This part joins a torch clamp to the shaft that swings it, 20° each way, on a welding carriage. The swing axis is x = z = 0 and runs along y; y = 0 is the rear face of a fixed bracket.

An insulating sleeve on the 10 mm shaft is 16 mm in diameter from y = 4 to 36, with a 22 mm flange in front of that. It is slit along its +x side, and has to be gripped so that it closes on the shaft yet can be loosened for adjustment. The torch clamp lies against a flat face at y = 42, covers x = −36 to 12 and z = 3 to 23, and is held by two M5 screws at x = −30 and 6, z = 13.

The torch and cable weigh 50 N, 20 mm behind that face. Peak torque is 2.9 N m. Heat and spatter come from below. Make 200 a year.

This block swings with the torch, so it should be light: 6061 aluminium, milled from one piece, 63 × 43 mm and 38 mm deep. It fills the space from the sleeve's flange to the torch clamp.

The sleeve is held in a 16 mm bore that a 1.6 mm slit opens toward +x, in line with the sleeve's own slit. One M5 screw, 19 mm from the axis, passes through the upper jaw and threads into the lower. With 2.5 kN and a friction of 0.2 it holds about 0.2 × 2,500 × 16 mm = 8 N m on the sleeve. The sleeve slips sooner on the 10 mm shaft, at 0.2 × 2,500 × 10 mm = 5 N m, which is still enough against 2.9. Loosening this one screw frees the setting.

At the rear, two M5 threads 12 mm deep take the torch clamp. The one at x = 6 keeps nearly 4 mm of metal to the bore. The lower corner on the −x side is cut away, since nothing bears there, with a 7 mm radius in the inner corner that suits the cutter.

The part in FreeCAD (millimetres):

```python
"""Swing block. Here y counts from the bracket's front face, 8 mm in front of the brief's datum: the block lies at y = 12 to 50."""

import FreeCAD as App
import Part
from FreeCAD import Vector

COARSE = {2: 0.4, 2.5: 0.45, 3: 0.5, 4: 0.7, 5: 0.8, 6: 1, 8: 1.25, 10: 1.5}  # ISO metric pitches
CLEAR = {2: 2.4, 2.5: 2.9, 3: 3.4, 4: 4.5, 5: 5.5, 6: 6.6}  # ISO 273 clearance holes
LEAD_IN = 0.4  # chamfer at the mouth of a seat
DRILL_POINT = 0.3  # height of a 118 degree point, in diameters
TOP = Vector(0, 0, 1)
REAR = Vector(0, 1, 0)
FRONT = Vector(0, -1, 0)


def pair(middle, apart):
    return middle - apart / 2, middle + apart / 2


SLIT = 1.6
SLEEVE_D = 16
SWING_X, SWING_Y, SWING_Z, SWING_STEP = (-36, 27), (12, 50), (-13, 30), (-13, 4)
SWING_SCREW = (19, 38)
TORCH_X = -12
TORCH_Z = (3, 23)
TORCH_PLACES = [(x, sum(TORCH_Z) / 2) for x in pair(TORCH_X, 36)]


def tap(d, depth, point, side):
    """Tools for a blind tapped hole whose mouth lies at point and opens toward side.
    Threads are plain, at their major diameter."""
    pilot_d = round(d - COARSE[d] + 0.01, 1)
    pilot_depth = depth + 1.6 * COARSE[d]
    return [Part.makeCylinder(d / 2, depth, point, -side),
            Part.makeCylinder(pilot_d / 2, pilot_depth, point, -side),
            Part.makeCone(pilot_d / 2, 0, DRILL_POINT * pilot_d, point - side * pilot_depth, -side)]


(x0, x1), (y0, y1), (z0, z1), (step_x, step_z) = SWING_X, SWING_Y, SWING_Z, SWING_STEP
width = y1 - y0
block = Part.makeBox(x1 - x0, width, z1 - z0, Vector(x0, y0, z0))
block = block.cut(Part.makeBox(step_x - x0, width, step_z - z0, Vector(x0, y0, z0)))

# a corner's third number is its radius
for x, z, r in [(x0, step_z, 2), (step_x, step_z, 7), (step_x, z0, 6), (x1, z0, 1), (x1, z1, 1), (x0, z1, 1)]:
    middle = Vector(x, (y0 + y1) / 2, z)
    block = block.makeFillet(r, [e for e in block.Edges if e.CenterOfMass.distanceToPoint(middle) < 0.001])

# sleeve bore, with its lead-in at the front
mouth = Vector(0, y0, 0)
tools = [Part.makeCylinder(SLEEVE_D / 2, width, mouth, -FRONT),
         Part.makeCone(SLEEVE_D / 2 + LEAD_IN, SLEEVE_D / 2, LEAD_IN, mouth, -FRONT)]

# torch screws
for x, z in TORCH_PLACES:
    tools += tap(5, 12, Vector(x, y1, z), REAR)

# pinch screw: clearance down to the slit, thread below it
head = Vector(*SWING_SCREW, z1)
tools += [Part.makeCylinder(CLEAR[5] / 2, z1, head, -TOP),
          Part.makeCylinder(5 / 2, z1 - z0, head, -TOP)]

# slit from the bore to the right side
tools.append(Part.makeBox(2 * x1, 2 * y1, SLIT, Vector(0, 0, -SLIT / 2)))

for tool in tools:
    block = block.cut(tool)

result = block.removeSplitter()
Part.show(result)
```
